- Top cover of a robot's forearm, and the seat for three sensor carriers of its soft skin.
- Datum: elbow axis, x along the forearm, y across.
- Forearm: flat top face with an opening from x = 118 to 244, 70 mm wide. M4 threads at x = 32, 106 and 253, y = ±28. Blind holes, 4.5 mm across and 3.5 mm deep, at (58, 0), (74, 0) and (271, ±8) for the ends of the carriers' screws. Liquid gasket.
- Carriers, 45 x 29 mm, centred at x = 66 (long side along x), 186 and 271 (long side across). Each has two M3 screws 16 mm apart along its long side. All three need one common level.
- Two magnets, 16 mm across, on M3 screws at (126, ±27).
- A cable grommet for a 12 mm hole, near x = 128.
- People may lean on the skin with 200 N.
- 300 are needed yearly.

The opening is only 126 mm long, but the carriers reach from x = 43 to 286 and want one level. I let the lid run under all of them, from x = 24 to 286 and 80 mm wide, so that one flat sheet sets their height.

It is laser-cut from 3 mm 5052 aluminium and painted. The middle carrier stands over the open hatch. There 200 N on a 70 mm span bends a strip about as wide by 3.5 Nm, or some 33 MPa, which the sheet bears easily.

Eight M3 threads are tapped through the plate: six for the carriers at (58, 0), (74, 0), (186, ±8) and (271, ±8), and two for the magnets. Six 4.5 mm holes take the fixing screws. The cable hole sits at (128, 0), between the magnets, where it opens straight into the hatch.

The model, in CadQuery:

```python
"""Arm lid. x and y from the elbow axis; z = 0 is the lid's underside, 84 mm above that axis."""

import cadquery as cq

FEED_HOLE = 12  # for the grommets of the skin's cables
CLEAR = {3: 3.4, 4: 4.5, 5: 5.5, 6: 6.6, 8: 9, 10: 11}
ARM_LID = (24, 286, 40)
LID_T = 3
ARM_LID_SCREWS = [(x, y) for x in (32, 106, 253) for y in (-28, 28)]
CARRIER_SCREWS = 16
STATION = {"Crest pad": (66, 0), "Rear sleeve pad": (186, 0), "Front sleeve pad": (271, 0)}
MAGNETS = {"Crest pad": [(126, 27), (126, -27)]}
ARM_LID_FEED = (128, 0)


def lid_carrier_screws():
    r = CARRIER_SCREWS / 2
    x, y = STATION["Crest pad"]
    carriers = [(x - r, y), (x + r, y)]
    for name in ("Rear sleeve pad", "Front sleeve pad"):
        x, y = STATION[name]
        carriers += [(x, y + r), (x, y - r)]
    return carriers + MAGNETS["Crest pad"]


x0, x1, half = ARM_LID

result = (
    cq.Workplane("XY")
    .center((x0 + x1) / 2, 0)
    .rect(x1 - x0, 2 * half)
    .extrude(LID_T)
    .edges("|Z")
    .fillet(8)
    .faces(">Z")
    .workplane(origin=(0, 0, LID_T))
    .pushPoints(ARM_LID_SCREWS)
    .hole(CLEAR[4])
    .faces(">Z")
    .workplane(origin=(0, 0, LID_T))
    .pushPoints([ARM_LID_FEED])
    .hole(FEED_HOLE)
    .faces(">Z")
    .workplane(origin=(0, 0, LID_T))
    .pushPoints(lid_carrier_screws())
    .hole(3)
)
```
